This rail is the right-hand beam of a one-person outdoor lounger, 2,000 mm long. We need 1,500 a year. Measure from its head end and lower edge.

- Seat slats: 16 tenons, 48 × 8 × 12 mm, enter the inner face 63 mm up, every 74 mm from 815 to 1,925 mm. The slats' tops are 75 mm up, flush with the rail.
- End rails: a 37 mm high tenon fills the last 25 mm at each end, centred 37.5 mm up.
- Legs: tenons 36 × 12 × 40 mm from below, 54 mm from each end, pegged 16 mm up.
- Backrest hinge: M8 insert, 18 mm long, at 752 mm, 43 mm up.
- Stop blocks: centred at 250 and 701 mm, 14.5 and 12.5 mm up, each with two screws 30 mm apart.
- Screws from below: braces 109 and 130 mm from each end, cross member at 388 and 412 mm.

Supports stand 1,925 mm apart; take 550 N at mid-span. The outer face must show no fixings.

The rail must carry a sitter and take 26 joints without a fixing showing outside. Teak lasts outdoors uncoated. A 75 × 25 mm section sees 265 Nm; at a slat mortise its modulus is about 20,600 mm³, so the stress is 13 MPa.

It is sawn from planed strip, then routed and drilled. The end slots are open, so the end rails slide in lengthwise. Slat mortises are 13 mm deep, 1 mm more than the tenons, and leave 12 mm of wood outside. Their upper corners are relieved for the cutter, and the slats' shoulders cover that. Leg mortises have round ends and are 41 mm deep, which stays 18 mm below the slat mortises.

All holes start from inside or below. The deepest from inside, 22 mm for the leg pegs, stops 3 mm short of the outer face. The hinge insert gets a 12 mm hole, 19.5 mm deep.

The part in FreeCAD (millimetres):

```python
"""Right side rail."""

import FreeCAD as App
import Part
from FreeCAD import Vector
from math import cos, radians, sin

RIGHT = -1  # the sitter's right side, as the sign of y
EDGE = 2  # radius on the long edges of planed strip
FIT = 0.2  # room for waterproof polyurethane glue in a joint
LENGTH = 2000
HEIGHT = 350
RAIL_H, RAIL_T = 75, 25
FINGER_H = 37  # through tenon at the corners
RAIL_Z = HEIGHT - RAIL_H
CROSS_X = 400
CROSS_SCREW_XS = (-12, 12)
SLAT_W, SLAT_T = 48, 16
SEAT_SLATS, SEAT_PITCH = 16, 74
SEAT_XS = [LENGTH - RAIL_T + SLAT_W / 2 - SEAT_PITCH * n for n in range(SEAT_SLATS, 0, -1)]
TENON_T = 8
MORTISE_DEPTH = 13
MORTISE_L = SLAT_W + 0.6  # takes the scatter of the planed width
LEG_W = 75
LEG_TENON_X, LEG_TENON_W, LEG_TENON_T, LEG_TENON_L = 54, 36, 12, 40  # round-edged, clear of the corner joint
LEG_MORTISE_DEPTH, LEG_PEG_Z = LEG_TENON_L + 1, 16
BRACE_SCREW_XS = (34, 55)
BRACE_SEAT = 14
STOP_ANGLE = 70  # the backrest's slope when its tail meets the stop block near the hinge
BACK_RAIL_H = 32
PIVOT_X, PIVOT_Z = 752, HEIGHT - SLAT_T - BACK_RAIL_H / 2  # pivots on the inside of the side rails
BLOCK_L, BLOCK_T, BLOCK_SCREW_XS = 90, 25, (-15, 15)
FLAT_STOP = (250, PIVOT_Z - BACK_RAIL_H / 2 - BLOCK_T / 2 - RAIL_Z)  # the flat backrest lies on this block
TAIL_DROP = PIVOT_Z - RAIL_Z - BLOCK_T / 2
TAIL_STOP = (PIVOT_X - (BACK_RAIL_H / 2 - TAIL_DROP * cos(radians(STOP_ANGLE))) / sin(radians(STOP_ANGLE)) - BLOCK_L / 2, BLOCK_T / 2)
PILOT_D = 2.8
LONG_SCREW = 45
RAIL_PILOT = LONG_SCREW - BRACE_SEAT
BLOCK_PILOT = LONG_SCREW - BLOCK_T
LEG_PEG_D = 8
LEG_PEG_L = 22
PEG_FIT = 0.1
INSERT_PILOT_D = 12
INSERT_HOLE_DEPTH = 19.5
LEG_MORTISE_XS = (LEG_TENON_X, LENGTH - LEG_TENON_X)
BLOCK_PILOTS = [(x + along, z) for x, z in (FLAT_STOP, TAIL_STOP) for along in BLOCK_SCREW_XS]
RAIL_PILOT_XS = sorted([*(at for x in BRACE_SCREW_XS for at in (LEG_W + x, LENGTH - LEG_W - x)), *(CROSS_X + x for x in CROSS_SCREW_XS)])
MORTISE_Z = RAIL_H - SLAT_T + TENON_T / 2


def inner_face(side, y=RAIL_T / 2):
    """A face that looks at the lounger's middle, y from the piece's origin."""
    return -side * y


def slat_mortise(side):
    """Follows the slat's eased lower edges; the reliefs of the upper corners lie behind its shoulder."""
    w, h = MORTISE_L / 2, (TENON_T + FIT) / 2
    inset = EDGE * (1 - cos(radians(45)))

    def at(x, z):
        return Vector(x, inner_face(side), z)

    outline = [
        Part.LineSegment(at(-w + EDGE, -h), at(w - EDGE, -h)),
        Part.Arc(at(w - EDGE, -h), at(w - inset, -h + inset), at(w, -h + EDGE)),
        Part.LineSegment(at(w, -h + EDGE), at(w, h)),
        Part.Arc(at(w, h), at(w - EDGE, h + EDGE), at(w - 2 * EDGE, h)),
        Part.LineSegment(at(w - 2 * EDGE, h), at(-w + 2 * EDGE, h)),
        Part.Arc(at(-w + 2 * EDGE, h), at(-w + EDGE, h + EDGE), at(-w, h)),
        Part.LineSegment(at(-w, h), at(-w, -h + EDGE)),
        Part.Arc(at(-w, -h + EDGE), at(-w + inset, -h + inset), at(-w + EDGE, -h)),
    ]
    wire = Part.Wire([curve.toShape() for curve in outline])
    return Part.Face(wire).extrude(Vector(0, side * MORTISE_DEPTH, 0))


side = RIGHT

rail = Part.makeBox(LENGTH, RAIL_T, RAIL_H, Vector(0, -RAIL_T / 2, 0))
rail = rail.makeFillet(EDGE, [e for e in rail.Edges if e.Length > LENGTH / 2])

for x in (0, LENGTH - RAIL_T):
    finger = Part.makeBox(
        RAIL_T, RAIL_T, FINGER_H + FIT,
        Vector(x, -RAIL_T / 2, (RAIL_H - FINGER_H - FIT) / 2),
    )
    rail = rail.cut(finger)

mortise = slat_mortise(side)
for x in SEAT_XS:
    rail = rail.cut(mortise.translated(Vector(x, 0, MORTISE_Z)))

for x in LEG_MORTISE_XS:
    leg_mortise = Part.makeBox(
        LEG_TENON_W + FIT, LEG_TENON_T + FIT, LEG_MORTISE_DEPTH,
        Vector(x - (LEG_TENON_W + FIT) / 2, -(LEG_TENON_T + FIT) / 2, 0),
    )
    upright = [e for e in leg_mortise.Edges if abs(e.Vertexes[0].Z - e.Vertexes[1].Z) > 1]
    rail = rail.cut(leg_mortise.makeFillet(LEG_TENON_T / 2, upright))

for points, diameter, depth in (
    ([(PIVOT_X, PIVOT_Z - RAIL_Z)], INSERT_PILOT_D, INSERT_HOLE_DEPTH),
    ([(x, LEG_PEG_Z) for x in LEG_MORTISE_XS], LEG_PEG_D + PEG_FIT, LEG_PEG_L),
    (BLOCK_PILOTS, PILOT_D, BLOCK_PILOT),
):
    for x, z in points:
        hole = Part.makeCylinder(diameter / 2, depth, Vector(x, inner_face(side), z), Vector(0, side, 0))
        rail = rail.cut(hole)

for x in RAIL_PILOT_XS:
    rail = rail.cut(Part.makeCylinder(PILOT_D / 2, RAIL_PILOT, Vector(x, 0, 0)))

result = rail.removeSplitter()
Part.show(result)
```
